Rigid oil pipes run up the back of a steel boom in groups of four. Each group is held near both ends by rubber blocks, and this part holds the blocks to the boom.

- Boom face: flat, on a tube 50 mm wide with R 7 corners. The group's centre lies 18 mm outward from the tube's centre.
- Rubber pack: 44 wide, 44 high, 10 long along the pipes. It holds 10 mm pipes in a square of 22 mm pitch.
- A bar 10 mm thick closes the pack from above with two M5 × 20 screws, 54 mm apart.
- The pipes' nuts are 14 mm across flats; a spanner must get between them and the boom.
- Load: tugs from the hoses, and vibration.
- Four per boom, 100 a year.

A U that opens away from the boom takes the pack from behind, and the bar then presses it down. The whole U is one flat profile, laser-cut from 10 mm S355 plate and welded on edge, so nothing has to be bent.

Inside it is 44 mm wide and 44 deep, so the bar meets the legs just as the pack is full. The legs are 10 mm wide. An M5 thread goes 13 mm into the end of each, for the 10 mm of screw that comes through the bar.

The base is 13 mm high. It lifts the lower pipes' centres to 24 mm above the boom and leaves about 16 mm under the nuts for a spanner. The 64 mm U overhangs the tube on its outer side, but half its foot still lies on the flat face for the weld.

CAD program (build123d, mm):

```python
"""Boom pipe bracket. x is measured from the boom's middle line, so the boom's face, and the foot on it, lie at x = 50; y = 0 is the middle of the pipe group."""

import math
from functools import cache
from build123d import *

BEAM = (100, 50, 5, 7)  # depth, width, wall, corner
CLAMP_T = 10
LINER_T = 11
LINER_PITCH = 22
BOOM_PIPE_AT = (85, 88)
X, Y, Z = Vector(1, 0, 0), Vector(0, 1, 0), Vector(0, 0, 1)
HANGING = (Align.CENTER, Align.CENTER, Align.MAX)
CUT = Mode.SUBTRACT


def aim(point=(0, 0, 0), z=Z, x=None):
    """A place at that point, with its Z along z."""
    return Plane(point, x_dir=x or (Y if abs(Vector(z).X) > 0.9 else X - Vector(z) * X.dot(Vector(z))), z_dir=z).location


def holes(d, points=((0, 0),), on=Location(), depth=None):
    """Holes into the face that lies at on; right through, if they have no depth."""
    with Locations(*[on * Pos(*p) for p in points]):
        Cylinder(d / 2, depth or 4000, align=HANGING if depth else Align.CENTER, mode=CUT)


def outline(*points, plane=Plane.XY):
    """A sketch through the points; a third number rounds that corner."""
    face = Face(Wire.make_polygon([p[:2] for p in points]))
    for p in points:
        if len(p) > 2:
            face = face.fillet_2d(p[2], [min(face.vertices(), key=lambda v: math.dist((v.X, v.Y), p[:2]))])
    return plane * (face if face.normal_at().Z > 0 else -face)


def clamp_screws(half):
    return [(0, hand * (half + CLAMP_T / 2)) for hand in (-1, 1)]


def make_pipe_bracket(foot, floor, top, half):
    """A U that opens toward +X, with a tapped hole in the end of each leg."""
    with BuildPart() as bracket:
        edge = [(foot, half + CLAMP_T, 2), (top, half + CLAMP_T), (top, half), (floor, half)]
        extrude(outline(*edge, *[(p[0], -p[1], *p[2:]) for p in edge[::-1]]), CLAMP_T)
        holes(5, [(y, 0) for _, y in clamp_screws(half)], aim((top, 0, CLAMP_T / 2), X), 13)
    return bracket.part


BOOM_CLAMP_TOP = BOOM_PIPE_AT[0] + 2 * LINER_T


@cache
def make_boom_pipe_bracket():
    return make_pipe_bracket(BEAM[0] / 2, BOOM_PIPE_AT[0] - 2 * LINER_T, BOOM_CLAMP_TOP, LINER_PITCH)


result = make_boom_pipe_bracket()
```
